Design the handle of a switch that hangs overhead. An operator on the floor pulls one end for ON, the other for OFF, with a hookstick whose hook is up to 25 mm thick. The switch takes about 11 N m at the pivot; the pull may not pass 150 N. A rough operator may pull 200 N.

It turns on a 9.8 mm pivot, 0.7 mm above a flat cover, 26 degrees each way from the middle. Two 5.92 mm spigots, 16 mm either side of the pivot across the handle, take the torque and must have no noticeable play.

A padlock joins it to a fixed ear. The shackle, 7 mm, crosses the handle 45.5 mm along from the pivot, 16 mm off its centreline and 26 mm above its underside, square to a face sloping at 50 degrees. It sits on one side of the centreline at OFF, on the other at ON. Keep within 60 mm of the cover.

Eleven newton-metres at 150 N needs at least 73 mm of arm. I put the rings at 87 mm. With the handle 26 degrees from the middle, a straight pull has 87 x cos 26° = 78 mm of arm, which brings the pull to about 141 N. Each is 31 mm across for a 25 mm hook, in a bar 49 mm wide and 220 mm long.

The middle lies flat on the pivot. Four bends lift both ends 34 mm, so the hook gets under them, and the 50 degree slopes give the padlock its face. The holes there are 8.5 mm. There are only two, one for OFF and one for ON, both on the slope over the ear; the other slope has none. A hole anywhere else in the slopes would be a hazard: no hole in the ear would line up with it, so a padlock there could look locked and leave the handle free.

It is 3 mm S235, laser cut, bent and zinc plated. A 200 N sideways pull at the raised ring twists it with 200 x 34.3 mm = 6.9 N m. Even on the 27 mm of width left across the pivot and spigot holes, that is 3T/bt² = 85 MPa of shear, about 60% of what mild steel takes. The two 6 mm spigot holes are drilled after cutting, because a laser edge is too loose a fit for parts that reverse at every stroke.

The part in FreeCAD (millimetres):

```python
"""Lever."""

import math

import FreeCAD as App
import Part
from FreeCAD import Vector

PLATE = 3
STRIP = 1.2
PIVOT_D = 10
DISC_H = 0.7  # the DIN 2093 disc spring under the lever, 1.15 high when free: 250 N
LEVER_L = 220
LEVER_W = 49
LEVER_H = 38
LEVER_FLAT, LEVER_SLOPE, RING_X, RING_D, DRIVE_R = 25, 50, 87, 31, 16
SPIGOT_D = 6
LOCK_D = 8.5
LOCK_UP, LOCK_PITCH = 9.5, 32  # up the slope from its middle, and across it


def outline(*corners):
    """A polygon of (x, y) and rounded (x, y, radius) corners."""
    points = [Vector(c[0], c[1], 0) for c in corners]
    bends = []
    for i, c in enumerate(corners):
        point = points[i]
        if len(c) == 3:
            r = c[2]
            a = (points[i - 1] - point).normalize()
            b = (points[(i + 1) % len(points)] - point).normalize()
            half = a.getAngle(b) / 2
            reach = r / math.tan(half)
            middle = point + (a + b).normalize() * (r / math.sin(half) - r)
            bends.append((point + a * reach, middle, point + b * reach))
        else:
            bends.append((point,))
    edges = []
    for i, bend in enumerate(bends):
        edges.append(Part.LineSegment(bends[i - 1][-1], bend[0]).toShape())
        if len(bend) == 3:
            edges.append(Part.Arc(*bend).toShape())
    return Part.Face(Part.Wire(edges))


def bent(t, *points, r=0):
    """The section of bent sheet about its middle line."""
    r = r or (2 * t if t <= STRIP else t)
    points = [Vector(x, y, 0) for x, y in points]
    ways = [(b - a).normalize() for a, b in zip(points, points[1:])]
    sides = {1: [], -1: []}
    for point, a, b in zip(points, ways[:1] + ways, ways + ways[-1:]):
        mitre, turn = Vector(0, 0, 1).cross(a + b) * (t / 2 / (1 + a.dot(b))), a.cross(b).z
        for side, corners in sides.items():
            c = point + mitre * side
            corners.append((c.x, c.y, r if turn * side > 0 else r + t) if abs(turn) > 1e-6 else (c.x, c.y))
    return outline(*sides[-1], *sides[1][::-1])


m, rise = PLATE / 2, LEVER_H - DISC_H - PLATE
knee, tip, w = LEVER_FLAT + rise / math.tan(math.radians(LEVER_SLOPE)), LEVER_L / 2, LEVER_W / 2
corner = tip - 11.5

# the bent sheet, a little wider than the lever
section = bent(PLATE, (-tip - 1, m + rise), (-knee, m + rise), (-LEVER_FLAT, m),
               (LEVER_FLAT, m), (knee, m + rise), (tip + 1, m + rise))
section.rotate(Vector(0, 0, 0), Vector(1, 0, 0), 90)
section.translate(Vector(0, -w - 1, 0))
sheet = section.extrude(Vector(0, 2 * w + 2, 0))

# the plan, from below the sheet to above it
plan = Part.Wire([
    Part.LineSegment(Vector(-corner, -w, -1), Vector(corner, -w, -1)).toShape(),
    Part.Arc(Vector(corner, -w, -1), Vector(tip, 0, -1), Vector(corner, w, -1)).toShape(),
    Part.LineSegment(Vector(corner, w, -1), Vector(-corner, w, -1)).toShape(),
    Part.Arc(Vector(-corner, w, -1), Vector(-tip, 0, -1), Vector(-corner, -w, -1)).toShape(),
])
lever = sheet.common(Part.Face(plan).extrude(Vector(0, 0, LEVER_H + 2)))

cuts = [Part.makeCylinder(PIVOT_D / 2, LEVER_H + 2, Vector(0, 0, -1))]
for s in (-1, 1):
    cuts.append(Part.makeCylinder(RING_D / 2, LEVER_H + 2, Vector(s * RING_X, 0, -1)))
    cuts.append(Part.makeCylinder(SPIGOT_D / 2, LEVER_H + 2, Vector(0, s * DRIVE_R, -1)))
# padlock holes, one for OFF and one for ON; any other would miss the ear
slope = App.Placement(Vector((LEVER_FLAT + knee) / 2, 0, m + rise / 2),
                      App.Rotation(Vector(0, 1, 0), -LEVER_SLOPE))
for s in (-1, 1):
    hole = Part.makeCylinder(LOCK_D / 2, 2 * PLATE, Vector(LOCK_UP, s * LOCK_PITCH / 2, -PLATE))
    cuts.append(hole.transformed(slope.toMatrix()))

result = lever.cut(cuts)
Part.show(result)
```
